Between a hot-melt sump, 92 x 150 mm in plan, and the glue pot on top of it lies a cover, held at 210 °C, that also has to lead pumped glue from one to the other; 30 are needed a year. From the axis of the pump, a 20 mm screw that ends at the cover's underside and continues as a 13 mm neck, the pot's inlet (14 mm) lies 22 mm to the rear, its overflow (22 mm) 44 mm to the rear, and its front face 13 mm forward. The sump reaches 56 mm to the left of that axis, 36 mm to the right, 28 mm forward and 122 mm to the rear. Its walls are 8 mm thick, the front one 4 mm, and under the pot it is solid up to the cover from 13 mm in front of the axis to 32 mm behind it. Granules fall from a spout of 24 mm bore, which ends 1 mm above the cover, at 18, -82, an M8 level probe hangs at -5, -72, two 6 mm dowels stand at 22 mm to each side and 12 mm to the rear, and the two M5 screws that join pot and sump pass 13 mm behind the dowels.

The cover is also a pipe. The pump delivers at its underside, and the pot's inlet is 22 mm away, so a slot 14 mm wide runs through the plate from one to the other. Pot above and sump below close it. At 8 mm thick, the plate gives a channel of 14 x 8 = 112 mm², easy to clean once the lid is off.

It is laser-cut from 6061-T6, which spreads the sump's heat to the pot. The dowel holes are reamed, since they line up the roller's bore in the pot with the pump's bore below.

Glue comes back by two ways: a 22 mm hole under the overflow, and a slot 36 mm wide just in front of the pot's face, which catches what runs down it. Granules drop through a 21 mm hole, and the probe screws into the plate. The spout's bore is 24 mm, so a plain hole leaves a ledge of (24 - 21) / 2 = 1.5 mm, where small granules lie and melt, and the glue can creep out over the cover. The hole therefore has a 90° countersink from above, 26 mm across and (26 - 21) / 2 = 2.5 mm deep, which reaches 1 mm past the spout's bore all round.

Three M4 screws near the rim hold the lid to the sump when the pot is taken off.

CAD program (FreeCAD, mm):

```python
"""Sump lid. The pump's axis stands at x = 140, y = -46.2, with +x to the right and +y forward; the underside lies at z = -130."""

import FreeCAD as App
import Part
from FreeCAD import Vector

CLEARANCE = {3: 3.4, 4: 4.5, 5: 5.5, 6: 6.6, 8: 9, 10: 11, 12: 13.5, 16: 17.5}
SMALL_ROLLER_D = 30
TAPE_Y = -31
TAPE_GAP = 0.4
GLUE_X = 140
ROLLER_Y = (SMALL_ROLLER_D + TAPE_GAP) / 2
POT_Y = (-108, -33)
POT_Z = (-122, -42)
SUMP_X = (84, 176)
SUMP_Y = (-168, -18)
SUMP_Z = (-170, -130)
SUMP_WALL = 8
RISER_D = 14
RISER_Y = -68
OVERFLOW_D = 22
OVERFLOW_Y = -90
PUMP_D = 20
POT_DOWEL = (6, 20)
POT_DOWELS = [(118, -58), (162, -58)]
PROBE_AT = (135, -118)
HOPPER_AT = (158, -128)
HOPPER_BORE = 24
HOPPER_SINK = 26


def span(pair):
    return pair[1] - pair[0]


def about(size, middle=0):
    return (middle - size / 2, middle + size / 2)


def rod(d, z, at=(0, 0)):
    return Part.makeCylinder(d / 2, span(z), Vector(*at, z[0]))


def plate(z, a, b, radius):
    """An outline with rounded corners, extruded along z."""
    box = Part.makeBox(span(a), span(b), span(z), Vector(a[0], b[0], z[0]))
    corners = [e for e in box.Edges if e.BoundBox.ZLength > span(z) / 2]
    return box.makeFillet(radius, corners)


GLUE_AT = (GLUE_X, TAPE_Y - ROLLER_Y)
SUMP_BOLTS = (5, [(x, -71) for x in (118, 162)])
LID_BOLTS = (4, [(x, SUMP_Y[0] + SUMP_WALL / 2) for x in (92, 168)] + [(SUMP_X[0] + SUMP_WALL / 2, -40)])

z = (SUMP_Z[1], POT_Z[0])
lid = plate(z, SUMP_X, SUMP_Y, 3)
cuts = [
    rod(PUMP_D + 1, z, GLUE_AT),
    plate(z, about(RISER_D, GLUE_X), (RISER_Y - RISER_D / 2, GLUE_AT[1]), 6),  # from the pump to the riser
    plate(z, about(36, GLUE_X), (POT_Y[1] + 0.5, SUMP_Y[1] - 7), 3),  # what runs down the pot's face drops in here
    rod(OVERFLOW_D, z, (GLUE_X, OVERFLOW_Y)),
    rod(HOPPER_BORE - 3, z, HOPPER_AT),
    Part.makeCone(HOPPER_SINK / 2 - span(z), HOPPER_SINK / 2, span(z), Vector(*HOPPER_AT, z[0])),  # a countersink of 90 degrees, so that no granules lie under the spout's rim
    rod(8, z, PROBE_AT),
]
cuts += [rod(POT_DOWEL[0], z, q) for q in POT_DOWELS]
for size, points in (SUMP_BOLTS, LID_BOLTS):
    cuts += [rod(CLEARANCE[size], z, q) for q in points]

for tool in cuts:
    lid = lid.cut(tool)

result = lid.removeSplitter()
Part.show(result)
```
